Coffee at up to 100 °C leaves a table pot through this piece, which must gather it to one stream at 60 mL/s or more, stay open to a brush, and drain back when the pot is righted. It seats on the outside of an upright wall of 55 mm radius, which above 134 mm from the table bends inward on a 6 mm radius, and it must close tightly round a V-shaped opening from 77 to 113 mm height, 24 mm wide near its top, with sides that taper 14° each. Coffee stands up to 120 mm high, so its pouring lip may nowhere be lower than 130 mm, nor higher than the pot's rim at 143 mm; the tip may reach 100 mm from the pot's axis, and 50,000 are made a year.

An open trough can be seen into and brushed, and one press stroke can form it, since it opens toward one pull. I use 0.6 mm stainless steel 304, blanked, pressed, trimmed and tumbled.

The section is a V with a 5 mm nose radius, which draws the flow to one stream without a sharp point. It opens to about 39 mm at the wall. The ridge leans out 20° and the tip stands 27.5 mm from the wall. The lip rises 8° outward, from about 136 mm at the wall to 141 mm at the tip: above the coffee, yet below the rim.

A flange follows the wall and the start of the bend above it, so that the seam can be shut right up to the lip. Its outline keeps the opening's 14° taper and lies 5 to 7 mm outside it. Laser seams along its wet and outer edges close the lap. A rounded chin brings the trough's foot to the opening's low point, where it drains.

The model, in CadQuery:

```python
"""Spout, pointing to -X; the origin lies on the pot's axis, 137 mm above the table."""

from math import acos, cos, degrees, radians, sin, tan
import cadquery as cq

WALL = 0.6  # the spout's sheet thickness
BODY_R = 55
BODY_H = 143
SHOULDER_Z, SHOULDER_R, SHOULDER_SLOPE = 139, 6, 10
SPOUT_Z, SPOUT_H, SPOUT_REACH, LIP_SLOPE = 137, 67, 27.5, 8
RIDGE_L, RIDGE_LEAN, CHIN_R = 60, 20, 12
NOSE_R, NOSE_ANGLE, FLANK_R, FLANK_ANGLE = 5, 46, 68, 38
FLANGE_TAPER, FLANGE_END_R, FLANGE_BLEND = 14, 10.5, 2.5
FLANGE_WRAP = 28  # the flange's top ends follow the shoulder, so that the seam is shut up to the lip
WALL_TOP = SHOULDER_Z - SHOULDER_R * tan(radians(90 - SHOULDER_SLOPE) / 2)


def pot_form(x, z, offset, wrap):
    """The pot as a solid about a piece's origin, grown by an offset; past wrap its shoulder runs on as a cone."""
    r = SHOULDER_R + offset
    a = radians(wrap)
    center = BODY_R - SHOULDER_R
    shoulder = (center + r * cos(a), WALL_TOP + r * sin(a))
    top = (shoulder[0] - BODY_R * sin(a), shoulder[1] + BODY_R * cos(a))
    return (
        cq.Workplane("YZ")
        .moveTo(BODY_R + offset, -BODY_H)
        .lineTo(BODY_R + offset, WALL_TOP)
        .threePointArc((center + r * cos(a / 2), WALL_TOP + r * sin(a / 2)), shoulder)
        .lineTo(*top)
        .lineTo(0, top[1])
        .lineTo(0, -BODY_H)
        .close()
        .revolve(360, (0, 0), (0, 1))
        .translate((-x, 0, -z))
    )


def spout_form(inset):
    """The trough blended into the pot's wall, as a solid: the spout's outside, or with an inset its inside."""
    chin = (
        cq.Workplane("XY", origin=(-BODY_R - SPOUT_REACH, 0, SPOUT_REACH * tan(radians(LIP_SLOPE))))
        .transformed(rotate=(0, -RIDGE_LEAN, 0))
        .transformed(offset=(0, 0, -RIDGE_L))
    )
    flank_r = FLANK_R - inset
    flank_x = NOSE_R + (FLANK_R - NOSE_R) * cos(radians(NOSE_ANGLE))
    flank_y = (FLANK_R - NOSE_R) * sin(radians(NOSE_ANGLE))

    def trough(end_angle):
        """Outline of nose and flanks, the flanks ending at an angle from the ridge."""
        (x0, y0), (x1, y1), (x2, y2) = [
            (flank_x - flank_r * cos(radians(a)), flank_y - flank_r * sin(radians(a)))
            for a in (NOSE_ANGLE, (NOSE_ANGLE + end_angle) / 2, end_angle)
        ]
        return (
            chin.moveTo(x2, -y2)
            .threePointArc((x1, -y1), (x0, -y0))
            .threePointArc((inset, 0), (x0, y0))
            .threePointArc((x1, y1), (x2, y2))
            .close()
        )

    ridge = trough(NOSE_ANGLE + FLANK_ANGLE).extrude(2 * RIDGE_L)
    chin_end = degrees(acos((flank_x - (CHIN_R - WALL)) / flank_r))
    turn = trough(chin_end).revolve(90, (CHIN_R, 0), (CHIN_R, -1))
    above = cq.Workplane("XY", origin=(0, 0, SPOUT_H / 6)).rect(4 * BODY_R, 4 * BODY_R).extrude(BODY_H)
    return (
        ridge.union(turn)
        .union(pot_form(0, SPOUT_Z, WALL - inset, FLANGE_WRAP))
        .cut(above)
        .edges("%BSPLINE")
        .fillet(FLANGE_BLEND + inset)
    )


# outline of the flange
taper = radians(FLANGE_TAPER)
end_y = FLANGE_END_R * cos(taper)
end_z = FLANGE_END_R - SPOUT_H - FLANGE_END_R * sin(taper)
top_y = end_y + 2 * SPOUT_H * sin(taper)
top_z = end_z + 2 * SPOUT_H * cos(taper)
flange = (
    cq.Workplane("YZ")
    .moveTo(-end_y, end_z)
    .threePointArc((0, -SPOUT_H), (end_y, end_z))
    .lineTo(top_y, top_z)
    .lineTo(-top_y, top_z)
    .close()
    .extrude(-2 * BODY_R)
)

above_lip = (
    cq.Workplane("XY", origin=(-BODY_R, 0, 0))
    .transformed(rotate=(0, LIP_SLOPE, 0))
    .rect(4 * BODY_R, 4 * BODY_R)
    .extrude(BODY_H)
)

result = spout_form(0).cut(spout_form(WALL)).intersect(flange).cut(above_lip)
```
